This plate fixes the linear slide of a small robot arm to a bench and carries its connector panel. Measure from a point on the slide's centreline, x across and y along. The bench has M6 threads at x = ±62.5 mm, six in each row from y = −180 at 67 mm pitch. The slide's channel, 98 mm wide, lies from y = −224 to 220 and needs M5 threads at x = ±12, y = 0, ±95 and ±190, and 5 mm dowels at x = 0, y = −145 and 125. Its motor's cover, equally wide, follows to y = 338. There an upright panel is held by four M4 screws at x = −66, −32, 2 and 36, 5 mm above the bench; it carries the earth wire and must earth the plate too. A cable clip needs an M5 thread at (−66, 200). The arm tips with 21 N m. Dry shop, 20 a year.

The plate never moves, so its weight costs no drive power, and plain S235 gives strong threads cheaply. It is milled from 10 mm stock. That thickness takes the M5 threads right through, and leaves 3 mm of steel above and below the M4 threads in the end face. A 10 µm nickel coat stops rust and still conducts, which anodised aluminium would not, so the plate is earthed where the panel is bolted on.

The front is 149 mm wide, which leaves 12 mm from the bench holes' centres to the edge. Behind y = 180 nothing stands on the right beyond the motor's cover, so the plate steps in there to x = 49. On the left it keeps its full width for the clip and the panel's outer screw. The step's inner corner has a 10 mm radius for the cutter. Both dowel holes are reamed 0.02 mm under size, so that the pins stay in this plate.

The model, in OpenSCAD:

```openscad
// Base plate.

$fn = 96;
eps = 0.01;

PRESS = 0.02;
BASE_W = 149;
BASE_T = 10;
BASE_FRONT = -250;
BASE_REAR = 180;
BASE_FILLET = 10;
BENCH_X = 62.5;
BENCH_Y = -180;
BENCH_PITCH = 67;
BENCH_ROWS = 6;
BENCH_HOLE = 6.6;  // M6 clearance
SLIDE_W = 98;
SLIDE_REAR = 220;
BODY_SCREW_D = 5;
BODY_SCREW_X = 12;
BODY_SCREW_YS = [-190, -95, 0, 95, 190];
BODY_PIN_D = 5;
BODY_PIN_YS = [-145, 125];
HOOD_L = 118;
PANEL_T = 4;
PANEL_SCREW_D = 4;
PANEL_SCREW_PITCH = 0.7;
PANEL_SCREW_L = 12;
PANEL_SCREW_XS = [-66, -32, 2, 36];
CLIP_SCREW_D = 5;
CLIP_X = -66;
CLIP_Y = 200;
SIDES = [-1, 1];

PANEL_Y = SLIDE_REAR + HOOD_L;
half = BASE_W / 2;
tongue = SLIDE_W / 2;


module outline() {
    // Rounds only the inner corner, beside the tongue
    offset(r = -BASE_FILLET) offset(delta = BASE_FILLET)
        polygon([
            [-half, BASE_FRONT], [half, BASE_FRONT], [half, BASE_REAR],
            [tongue, BASE_REAR], [tongue, PANEL_Y], [-half, PANEL_Y]
        ]);
}

// Down from the origin, open at the top
module hole(d, depth) {
    translate([0, 0, -depth])
        cylinder(d = d, h = depth + eps);
}

module through_hole(x, y, d) {
    translate([x, y, BASE_T])
        hole(d, BASE_T + eps);
}

// Blind: the thread runs 1.5 pitches past the screw's tip, the drill 2 more.
module tapped(d, pitch, length, grip) {
    depth = ceil(2 * (length - grip + 1.5 * pitch)) / 2;
    hole(d, depth);
    hole(d - pitch, depth + 2 * pitch);
}


difference() {
    linear_extrude(BASE_T) outline();

    // Bench screws
    for (s = SIDES, k = [0 : BENCH_ROWS - 1])
        through_hole(s * BENCH_X, BENCH_Y + k * BENCH_PITCH, BENCH_HOLE);

    // Body screws
    for (s = SIDES, y = BODY_SCREW_YS)
        through_hole(s * BODY_SCREW_X, y, BODY_SCREW_D);

    // Body pins
    for (y = BODY_PIN_YS)
        through_hole(0, y, BODY_PIN_D - PRESS);

    // Clip screw
    through_hole(CLIP_X, CLIP_Y, CLIP_SCREW_D);

    // Panel screws, in the rear face
    for (x = PANEL_SCREW_XS)
        translate([x, PANEL_Y, BASE_T / 2])
            rotate([-90, 0, 0])
                tapped(PANEL_SCREW_D, PANEL_SCREW_PITCH, PANEL_SCREW_L, PANEL_T);
}
```
